This part closes the battery opening in the floor of an outdoor robot and carries the 11.5 kg battery when it is fitted and when it is lowered for service. From the opening's centre, the opening measures 272 mm in x by 280 mm in y in a flat 4 mm floor that can take threaded inserts; a 0.8 mm rubber joint lies between, and the part must stay within 308 x 344 mm and at least 80 mm above the ground, with the floor's underside at 92 mm. The battery's frame is held by four M6 screws at x = ±80, y = ±126 mm, and two drain valves for 10 mm holes sit at x = 0, y = ±122 mm; expect spray and stones, and 200 a year.

The plate has to carry the battery and press a rubber joint evenly. A flat laser-cut sheet does both and needs no tooling. It is aluminium 5052, powder-coated against spray.

At 4 mm the battery's weight hardly loads it: 113 N × 272 mm / 8 over a section 300 mm wide gives about 5 MPa, and it sags some 0.25 mm. The thickness serves stones and the joint more than the weight. Its underside lies 87 mm above the ground.

The outline is 304 x 320 mm with 12 mm corners, so it laps the opening by 16 mm in x and 20 mm in y. Sixteen M5 screws run along the middle of that lap, 70 or 80 mm apart on each side, to keep the rubber pressed between them. The four frame holes are 6.6 mm, and the two drains lie beside the battery, where water can reach them.

The part in FreeCAD (millimetres):

```python
"""Belly plate."""

import FreeCAD as App
import Part
from FreeCAD import Vector

CLEAR = {2.5: 2.9, 3: 3.4, 4: 4.5, 5: 5.5, 6: 6.6, 8: 9, 10: 11}
GASKET_GAP = 0.8
CHASSIS_LOW = 92
BATTERY = (260, 220, 155)
STRAP_X = 80
BAY, BELLY, BELLY_T = (272, 280), (304, 320), 4  # with the robot on trestles, the battery is lowered on the belly plate and then unplugged
DRAIN_Y = 122
DRAIN_D = 10
BELLY_Z = CHASSIS_LOW - GASKET_GAP
BOTH = (-1, 1)


def holes(places, d, depth):
    """Cylinders that run up through the plate from each (x, y) on its underside."""
    return [Part.makeCylinder(d / 2, depth, Vector(x, y, BELLY_Z - BELLY_T)) for x, y in places]


STRAP_SCREWS = [(s * STRAP_X, t * (BATTERY[1] / 2 + 16)) for s in BOTH for t in BOTH]
BELLY_SCREWS = [
    *((s * (BAY[0] + BELLY[0]) / 4, y) for s in BOTH for y in (-105, -35, 35, 105)),
    *((x, s * (BAY[1] + BELLY[1]) / 4) for s in BOTH for x in (-120, -40, 40, 120)),
]
DRAINS = [(0, s * DRAIN_Y) for s in BOTH]

plate = Part.makeBox(*BELLY, BELLY_T, Vector(-BELLY[0] / 2, -BELLY[1] / 2, BELLY_Z - BELLY_T))
corners = [e for e in plate.Edges if e.BoundBox.ZLength > BELLY_T / 2]
plate = plate.makeFillet(12, corners)
plate = plate.cut(
    holes(BELLY_SCREWS, CLEAR[5], BELLY_T)
    + holes(STRAP_SCREWS, CLEAR[6], BELLY_T)
    + holes(DRAINS, DRAIN_D, BELLY_T)
)

result = plate.removeSplitter()
Part.show(result)
```
